This lever turns on a palletizing robot's shoulder axis and works the forearm through a push link. Positions are from that axis and the arm's middle plane: x rearward, y up, z to the near side.

A reducer output, 253 mm across, bears at z −100 with sixteen M16 on a 164 circle, in grease. A 100 × 31 bearing propping the neighbouring arm with up to 66 kN fills z −52 to −21, and its 55 mm journal runs on to z −59; that arm takes everything above z −12 within 150 mm of the axis, and its cable clamp everything above z −13 out to 172 mm. The link's 70 mm eye is centred at (405, 32, 0) on a pin with 50 mm ends. The pin's supports end at z −66 and 59.65; the latter takes a cover plate (five M6 on 114) and pin flange (six M6 on 70). Buffers meet the lever at (−8, −210, −56) when 17° down and (0, 176, −129) when 112° up. A 10 mm gauge pin enters the far side at (348, 32). Peak torque is 11,100 N·m; 100 a year.

The lever must carry torque from a hub on the far side to a pin in the middle plane. A sand casting in ductile iron makes that sideways step, the fork and both buffer lugs in one piece, and 100 a year repay a pattern.

- **Hub floor:** 40 mm thick, and 36 mm in the middle, where a recess clears the journal's end. The screw holes are drilled 33 mm deep and stand in grease, so iron must remain below them.
- **Bearing seat:** 35 mm deep. The outer ring has 3 mm behind it and can slide, so the bearing takes no thrust.
- **Arm:** a hollow beam with walls of about 14 mm at the thinnest. With the link square to it, 27 kN at the pin bends the section 175 mm out to about 32 MPa. With the arm open, the link also pushes along the beam, and the stress rises to about 80 MPa.
- **Fork:** an 82 mm slot leaves 6 mm on each side of the eye.

The hub's far face and the bearing seat are machined from 3 mm of stock; the reducer's recess, 5 mm deep in that face, and the pin bores are cut from the solid. The gauge hole is reamed in the fork's far face.

The model, in FreeCAD:

```python
"""Crank."""

import math
import FreeCAD as App
import Part
from FreeCAD import Vector

CRANK = (405, 32)  # the link's pin, from the shoulder axis
DRAFT, STOCK = 1.5, 3
EDGE_BREAK = 0.5
PITCH = {3: 0.5, 4: 0.7, 5: 0.8, 6: 1, 8: 1.25, 10: 1.5, 12: 1.75, 16: 2, 20: 2.5}
ZERO_D = 10
ZERO_DEPTH = 15
CHEEK_OUT = 208
REDUCER_L = 108
OUTPUT_D = 253
OUTPUT_PILOT = 5
OUTPUT_SCREWS = (82, 16, 11.25)
HUB_FACE, HUB_FLOOR, HUB_R, HUB_ROOM = CHEEK_OUT - REDUCER_L, 40, 141, 112
HUB_BEARING = (55, 100, 31)
CRANK_HUB_FACE = 20
HUB_SEAT = 35
BACK_BUFFER = (80, 60, 50)
CRANK_BACK_STOP = -17
CRANK_TOP_STOP = 112
BACK_SEAT, BACK_LANES, LUG_T = (-58, -210), (72, -56), 58
CRANK_LUG = (147, 198, 58, -146)
LINK_SEAL = (50, 68, 8)
LINK_SLOT = 41
LINK_TINE = 66
FORK_SCREWS = (35, 6, 0)
CRANK_PLATE_T = 6.35
CRANK_EYE_R = 70
CRANK_PLATE_SCREWS = (57, 5, 30)
CRANK_PARTING = -45
Z_AXIS = Vector(0, 0, 1)


def headings(points):
    """The corners of an outline, and the direction of the side that leaves each."""
    spots = [Vector(p[0], p[1], 0) for p in points]
    return spots, [(spots[(k + 1) % len(spots)] - a).normalize() for k, a in enumerate(spots)]


def outline(*points):
    """A wire, drawn anticlockwise. (x, y) is a corner, (x, y, r) a rounded one."""
    spots, ways = headings(points)
    ends, edges = [], []
    for k, p in enumerate(points):
        before, after = ways[k - 1], ways[k]
        size = p[2] if len(p) > 2 else 0
        half = before.getAngle(after) / 2
        back = size * math.tan(half)
        middle = spots[k]
        if size:
            middle = spots[k] + (after - before).normalize() * (size / math.cos(half) - size)
        ends.append((spots[k] - before * back, middle, spots[k] + after * back, size))
    for k, (a, middle, b, size) in enumerate(ends):
        following = ends[(k + 1) % len(ends)][0]
        if size:
            edges.append(Part.Arc(a, middle, b).toShape())
        if (following - b).Length > 1e-6:
            edges.append(Part.LineSegment(b, following).toShape())
    return Part.Wire(edges)


def inset(points, gap):
    """The points of an outline with every side moved in by gap; round corners keep their centres."""
    spots, ways = headings(points)
    moved = []
    for k, p in enumerate(points):
        before, after = ways[k - 1], ways[k]
        inward = Vector(-before.y - after.y, before.x + after.x, 0)
        spot = spots[k] + inward * (gap / (1 + before.dot(after)))
        size = p[2] if len(p) > 2 else 0
        if size:
            size -= math.copysign(gap, before.cross(after).z)
        moved.append((spot.x, spot.y, size))
    return moved


def spun(*points):
    """A profile of (radius, z) revolved about Z."""
    profile = outline(*points).rotated(Vector(), Vector(1, 0, 0), 90)
    return Part.Face(profile).revolve(Vector(), Z_AXIS, 360)


def tapered(points, z0, z1, edge, draft=DRAFT):
    """The outline drawn from z0 to z1 with draft, its far edges rounded."""
    gap = abs(z1 - z0) * math.tan(math.radians(draft))
    start = outline(*points).translated(Vector(0, 0, z0))
    end = outline(*inset(points, gap)).translated(Vector(0, 0, z1))
    solid = Part.makeLoft([start, end], True, True)
    return solid.makeFillet(edge, [e for e in solid.Edges if abs(e.CenterOfMass.z - z1) < 0.1])


def slab(points, z0, z1, edge, parting=0):
    """A cast slab from z0 to z1, widest at the parting."""
    if z0 < parting < z1:
        return tapered(points, parting, z1, edge).fuse(tapered(points, parting, z0, edge))
    return tapered(points, z0, z1, edge) if parting <= z0 else tapered(points, z1, z0, edge)


def boss(radius, z0, z1, at=(0, 0), edge=2, parting=0):
    """A round cast boss, widest at the parting."""
    lean, widest = math.tan(math.radians(DRAFT)), min(max(parting, z0), z1)
    rim = [(radius - lean * (widest - z0), z0, edge), *([(radius, widest)] if z0 < widest < z1 else []), (radius - lean * (z1 - widest), z1, edge)]
    return spun((0, z0), *rim, (0, z1)).translated(Vector(*at, 0))


def even(rows, count):
    """Rows at even steps, on curves that pass through the given ones and never overshoot them."""
    rates = [[(v - u) / (b[0] - a[0]) for u, v in zip(a, b)] for a, b in zip(rows, rows[1:])]
    slopes = [rates[0], *([2 * p * q / (p + q) if p * q > 0 else 0 for p, q in zip(a, b)] for a, b in zip(rates, rates[1:])), rates[-1]]
    out = []
    for i in range(count):
        x = rows[0][0] + (rows[-1][0] - rows[0][0]) * i / (count - 1)
        k = min(sum(r[0] <= x for r in rows), len(rows) - 1) - 1
        h = rows[k + 1][0] - rows[k][0]
        t = (x - rows[k][0]) / h
        out.append([(1 + 2 * t) * (1 - t) ** 2 * a + t * (1 - t) ** 2 * h * p + t * t * (3 - 2 * t) * b + t * t * (t - 1) * h * q for a, b, p, q in zip(rows[k], rows[k + 1], slopes[k], slopes[k + 1])])
    return out


def beam(rows, edge, wall=0, parting=0):
    """A cast beam lofted along X through rows (x, y0, y1, z0, z1), with draft from the parting; with a wall, the room inside, which is widest in its middle."""
    lean, sections = math.tan(math.radians(DRAFT)), []
    upright = App.Rotation(Vector(1, 1, 1), 120)  # x to Y, y to Z
    for x, y0, y1, z0, z1 in rows:
        y0, y1, z0, z1, widest = y0 + wall, y1 - wall, z0 + wall, z1 - wall, (z0 + z1) / 2 if wall else parting
        low, high = lean * (widest - z0), lean * (z1 - widest)
        section = outline((y0, widest), (y0 + low, z0, edge), (y1 - low, z0, edge), (y1, widest), (y1 - high, z1, edge), (y0 + high, z1, edge))
        sections.append(section.transformed(App.Placement(Vector(x, 0, 0), upright).toMatrix()))
    return Part.makeLoft(sections, True, False, False, 8)


def faced(diameter, height=8):
    """Feature: a round machined face; what stands above it is cut away."""
    return Part.makeCylinder(diameter / 2, height)


def bored(diameter, depth, lead=0.8):
    """Feature: a seat with a lead-in chamfer."""
    r = diameter / 2
    return spun((0, -depth), (r, -depth), (r, -lead), (r + lead, 0), (0, 0))


def tapped(size, depth):
    """Feature: a blind thread, drilled two pitches deeper."""
    core, floor = (size - PITCH[size]) / 2, -depth - 2 * PITCH[size]
    return spun((0, floor), (core, floor), (core, -depth), (size / 2, -depth), (size / 2, 0), (0, 0))


def blind(diameter, depth, above=0):
    """Feature: a plain hole that ends in the drill's point."""
    r = diameter / 2
    return spun((0, -depth - 0.6 * r), (r, -depth), (r, above), (0, above))


def zero_hole():
    """Feature: the reamed hole for a pin of the setting gauge."""
    return blind(ZERO_D, ZERO_DEPTH, 3)


def near(z, at=(0, 0)):
    """A face that looks toward +Z."""
    return App.Placement(Vector(*at, z), App.Rotation())


def far(z, at=(0, 0)):
    """A face that looks toward -Z, z beyond the middle."""
    return App.Placement(Vector(*at, -z), App.Rotation(Vector(1, 0, 0), 180))


def ring(place, radius, count, start):
    """Places at even steps on a circle round a place."""
    angles = [math.radians(start + 360 * k / count) for k in range(count)]
    return [place * near(0, (radius * math.cos(a), radius * math.sin(a))) for a in angles]


CRANK_ZERO = far(LINK_TINE, (CRANK[0] - 57, CRANK[1]))


def hub_lug(angle):
    """The lug on a hub that meets its buffer when the hub has turned back by angle."""
    x, y = BACK_SEAT[0] + BACK_BUFFER[2], BACK_SEAT[1] - BACK_BUFFER[0] / 2 - 1
    points = [(x, -90, 6), (x, y, 6), (x + 28, y, 14), (88, -90, 6)]
    lug = slab(points, BACK_LANES[1] - LUG_T / 2, BACK_LANES[1] + LUG_T / 2, 3, CRANK_PARTING)
    return lug.rotated(Vector(), Z_AXIS, -angle)


def crank_lug():
    """The lug on the crank's far side that comes up against the upper buffer."""
    inner, outer, thickness, end = CRANK_LUG
    points = [(0, inner, 6), (thickness, inner - 1, 6), (thickness, outer - 9, 12), (0, outer, 6)]
    return tapered(points, -76, end, 3, 1).rotated(Vector(), Z_AXIS, -CRANK_TOP_STOP)


CRANK_ROWS = [(40, -112, 60, -102, -26), (130, -134, 16, -100, -24), (175, -128, 22, -90, -16), (220, -115, 34, -78, 18), (280, -96, 52, -68, 50), (340, -70, 72, -64, 62), (405, -38, 86, -63, 62)]
CRANK_ROOM_ROWS = [(73, -124, 40, -70, -25), (130, -134, 16, -82, -24), (175, -128, 22, -84, -16), (220, -115, 34, -78, 16), (280, -96, 52, -68, 43), (339, -70, 72, -64, 48)]


def crank_body():
    body = beam(even(CRANK_ROWS, 12), 10, parting=CRANK_PARTING)
    body = body.fuse(boss(HUB_R - 3, -HUB_FACE - OUTPUT_PILOT - STOCK, -CRANK_HUB_FACE, edge=3, parting=CRANK_PARTING))
    body = body.fuse(hub_lug(CRANK_BACK_STOP))
    body = body.fuse(crank_lug())
    body = body.fuse(boss(CRANK_EYE_R + 2, -LINK_TINE - STOCK, LINK_TINE - CRANK_PLATE_T + STOCK, CRANK, parting=CRANK_PARTING))
    return body.removeSplitter()


def crank_room():
    cored, floor = HUB_BEARING[1] / 2 - STOCK, HUB_FLOOR - HUB_FACE
    room = beam(even(CRANK_ROOM_ROWS, 9), 8, 14)
    room = room.fuse(boss(HUB_ROOM, floor, 20, edge=10, parting=CRANK_PARTING))
    room = room.cut(spun((cored - 1, floor - 1), (70, floor - 1), (66, -CRANK_HUB_FACE), (cored, -CRANK_HUB_FACE)))  # boss for the hub bearing
    room = room.fuse(boss(cored - 6, floor - 4, floor + 4, parting=CRANK_PARTING))
    room = room.fuse(slab([(262, 70), (345, -20, 40), (385, -110), (520, -110), (520, 140), (262, 140)], -LINK_SLOT, LINK_SLOT, 6, CRANK_PARTING))
    return room.removeSplitter()


face = LINK_TINE - CRANK_PLATE_T
features = [
    (faced(2 * HUB_R), [far(HUB_FACE + OUTPUT_PILOT)]),
    (bored(OUTPUT_D, OUTPUT_PILOT), [far(HUB_FACE + OUTPUT_PILOT)]),
    (tapped(16, 29), ring(far(HUB_FACE), *OUTPUT_SCREWS)),
    (bored(HUB_BEARING[1], HUB_SEAT), [near(-CRANK_HUB_FACE)]),
    (faced(2 * CRANK_EYE_R + 8), [far(LINK_TINE, CRANK)]),
    (bored(LINK_SEAL[0], LINK_TINE), [far(LINK_TINE, CRANK)]),
    (Part.makeBox(220, 220, 10, Vector(385 - 110, -110, 0)), [near(face)]),
    (bored(LINK_SEAL[0], LINK_TINE), [near(face, CRANK)]),
    (tapped(6, 12), ring(near(face, CRANK), *FORK_SCREWS)),
    (tapped(6, 12), ring(near(face, CRANK), *CRANK_PLATE_SCREWS)),
    (zero_hole(), [CRANK_ZERO]),
]

crank = crank_body().cut(crank_room())
for tool, places in features:
    for place in places:
        crank = crank.cut(tool.transformed(place.toMatrix()))
crank = crank.removeSplitter()

# the broken outer edge of the eye's far face
rim = [
    e for e in crank.Edges
    if isinstance(e.Curve, Part.Circle) and e.Curve.Radius > CRANK_EYE_R and abs(e.Curve.Center.z + LINK_TINE) < 0.01
]
crank = crank.makeChamfer(EDGE_BREAK, rim)

result = crank
Part.show(result)
```
